Two of these hold a small camera in the nose of a quadcopter, one on each side, between floor and roof plates 25 mm apart. That makes 20,000 a year.

Take x from the middle of the body and height from the floor. The floor has a slot 7.05 × 2.6 mm, 2.5 mm deep, centred on x = 77. The underside of the roof has a blind groove 10.5 × 2.6 mm, 1.2 mm deep, centred on x = 69, and the roof's front edge is at x = 77.6. The roof is 2.5 mm thick, and a part on top of it overhangs that edge by 0.8 mm. A post beside the part leaves it 2.6 mm of width at x = 69.4. Behind, another post begins at x = 38.6.

The camera is held by one M2 screw per side. Its body reaches 8 mm from that screw up, down, forward and back, and must tilt from 0 to 45°. In a crash the nose hits first. No tools should be needed to fit the part.

Trapped between floor and roof, the plate needs no screws of its own. I rout it from 2.5 mm carbon-epoxy sheet, which has 0.1 mm of play in the slot and in the groove.

A tab 7 mm long and 2.3 mm deep stands in the floor. A ramped tab 1 mm high enters the roof groove. Its ramps help only lengthwise, where the groove has 1.25 mm to spare at each end. Sideways nothing leads it in, and the plate can lean about 1 mm away from the post beside it (26 × 0.1 / 2.3), so it must be held upright by hand as the roof comes down. Small round reliefs clear the square inside corners so that the shoulders seat.

The camera slot is centred at x = 75 and half height, 12.5 mm. The body's corner swings at 11.3 mm, so it clears floor and roof even at the slot's ends, where the height changes by 0.5 mm.

The front edge juts about 13 mm ahead of the camera screw to meet obstacles. A horn rises 0.1 mm in front of the roof's edge, so a knock passes into the roof. A thin spar runs back under the roof to about x = 40.

CAD program (CadQuery, mm):

```python
"""Side plate, drawn lying flat: x as in the brief, y is the height above the floor, z the thickness."""

import math
import cadquery as cq

PLATE_T = 2.5
CORNER_R = 0.8  # smallest inside corner of a plate, for a 1.5 mm router bit
M2_CLEAR = 2.2
LONG_POST = 25
PRONG_TIP_X = 77.6
SIDE_BACK = [(39.5, LONG_POST, 0.4), (44, 21, 3), (66, 19.3, 3), (70.3, 13, 8), (71, 0, 0.5)]  # a spar runs back under the top plate
TAB_X, TAB_L = 77, 7
TAB_H = 2.3
TAB_PLAY = 0.1
TOP_TAB_X, TOP_TAB_L, TOP_TAB_H, TOP_TAB_RAMP = 69, 6, 1, 1  # stands in a blind groove under the top plate
HORN_X = PRONG_TIP_X + TAB_PLAY  # a knock on the horn goes into the roof's front edge
SIDE_FRONT = [(83, 0, 0), (83, 1.6, 1), (78, 8.4, 1.5), (88.4, 15, 0.6), (86.4, 24, 13), (HORN_X, LONG_POST + 2.3, 0.4)]
RELIEF_D = 1.7  # frees the square inside corners
CAMERA_SLOT_AT, CAMERA_SLOT_L, CAMERA_SLOT_ANGLE = (75, LONG_POST / 2), 5, 20


def flipped(corners, sx=1, sy=1):
    return [(sx * x, sy * y, r) for x, y, r in corners]


def outline(corners):
    """A polygon with rounded corners, as lines and tangent arcs."""
    points, ends = [cq.Vector(x, y) for x, y, _ in corners], []
    for before, at, after, (*_, radius) in zip(points[-1:] + points, points, points[1:] + points[:1], corners):
        back, on = (before - at).normalized(), (after - at).normalized()
        run = radius / math.tan(back.getAngle(on) / 2)
        ends.append((at + back * run, at + on * run))
    sketch = cq.Workplane("XY").moveTo(ends[-1][1].x, ends[-1][1].y)
    for (start, end), (*_, radius) in zip(ends, corners):
        sketch = sketch.lineTo(start.x, start.y)
        if radius:
            sketch = sketch.tangentArcPoint((end.x, end.y), relative=False)
    return sketch.close()


def reliefs(*corners):
    """Round reliefs at square inside corners; each is (x, y, angle of the open side)."""
    centres = [
        (x + 0.45 * RELIEF_D * math.cos(math.radians(angle)), y + 0.45 * RELIEF_D * math.sin(math.radians(angle)))
        for x, y, angle in corners
    ]
    return cq.Workplane("XY").pushPoints(centres).circle(RELIEF_D / 2)


back, front = TAB_X - TAB_L / 2, TAB_X + TAB_L / 2
tab = [(back, 0, 0), (back, -TAB_H, 0.5), (front, -TAB_H, 0.5), (front, 0, 0)]
ramp = [(TOP_TAB_L / 2 + TOP_TAB_RAMP, LONG_POST, CORNER_R), (TOP_TAB_L / 2, LONG_POST + TOP_TAB_H, 0.5)]
top_tab = [(TOP_TAB_X + x, y, r) for x, y, r in ramp + flipped(ramp, sx=-1)[::-1]]
camera_slot = (
    cq.Workplane("XY")
    .pushPoints([CAMERA_SLOT_AT])
    .slot2D(CAMERA_SLOT_L, M2_CLEAR, CAMERA_SLOT_ANGLE)
    .extrude(PLATE_T)
)
plate = (
    outline([*SIDE_BACK, *tab, *SIDE_FRONT, (HORN_X, LONG_POST, 0), *top_tab])
    .extrude(PLATE_T)
    .cut(reliefs((back, 0, 225), (front, 0, 315), (HORN_X, LONG_POST, 135)).extrude(PLATE_T))
    .cut(camera_slot)
)

result = plate
```
